A crimping tool is reset for wear by turning an eccentric pin by hand. This piece turns the pin and, with a lock screw, keeps its setting.

- Pin end: Ø5.96 mm with two flats 4.5 mm apart, square to the x axis.
- Height: 2.15 mm between the tool's side plate and a Ø9 mm retaining ring on the pin.
- Lock screw: M2, head Ø4 mm, its axis 8 mm from the pin's. In the middle setting it lies at −130° from the x axis.
- Five settings, 24° apart; the screw must not fit anywhere else.
- Torque from the pin under load: 4.2 kN x 0.2 mm = 0.84 Nm.
- The user takes out the screw and turns the piece with bare, perhaps greasy, fingers.
- Quantity: 6,000 a year.

A flat disc does all of this, so it is stamped from 2 mm C45 with its hole and notches in one die, then hardened. It keeps 0.15 mm of play under the ring.

The diameter is 15 mm, which puts the rim 0.5 mm inside the screw's axis. Five Ø2.3 mm notches take the screw's shank, which reaches 0.5 mm into the rim. The notch's corner meets the shank at a slant, 33° off the tangent, so the force acts 8 mm x cos 33° = 6.7 mm from the pin's axis. The shank carries 0.84 Nm / 6.7 mm = 125 N at most, and the screw's head clamps the disc as well.

Opposite them are three nicks for the fingers. At Ø1.6 mm they are too small for the M2 screw. The keyed hole follows the pin's two flats with 0.08 mm of play a side, so the disc fits without filing.

The model, in CadQuery:

```python
"""Adjusting wheel."""

import cadquery as cq

PIVOT_D = 6
THROW_ANGLE = 138
WHEEL_D = 15
WHEEL_T = 2
FLATS = 4.5
KEY_PLAY = 0.08
LOCK_R = 8
LOCK_ANGLE = 8
NOTCHES = 5
NOTCH_D = 2.3
NOTCH_STEP = 24
NICK_D = 1.6


key = (
    cq.Workplane("XY")
    .circle(PIVOT_D / 2 + KEY_PLAY)
    .extrude(WHEEL_T)
    .intersect(cq.Workplane("XY").rect(FLATS + 2 * KEY_PLAY, WHEEL_D).extrude(WHEEL_T))
)

wheel = (
    cq.Workplane("XY")
    .circle(WHEEL_D / 2)
    .extrude(WHEEL_T)
    .polarArray(LOCK_R, LOCK_ANGLE - THROW_ANGLE - NOTCHES // 2 * NOTCH_STEP, NOTCH_STEP, NOTCHES, fill=False)
    .circle(NOTCH_D / 2)
    .cutThruAll()
    .polarArray(LOCK_R, LOCK_ANGLE - THROW_ANGLE + 180 - NOTCH_STEP, NOTCH_STEP, 3, fill=False)  # finger grip, too small for the screw
    .circle(NICK_D / 2)
    .cutThruAll()
    .cut(key)
)

result = wheel
```
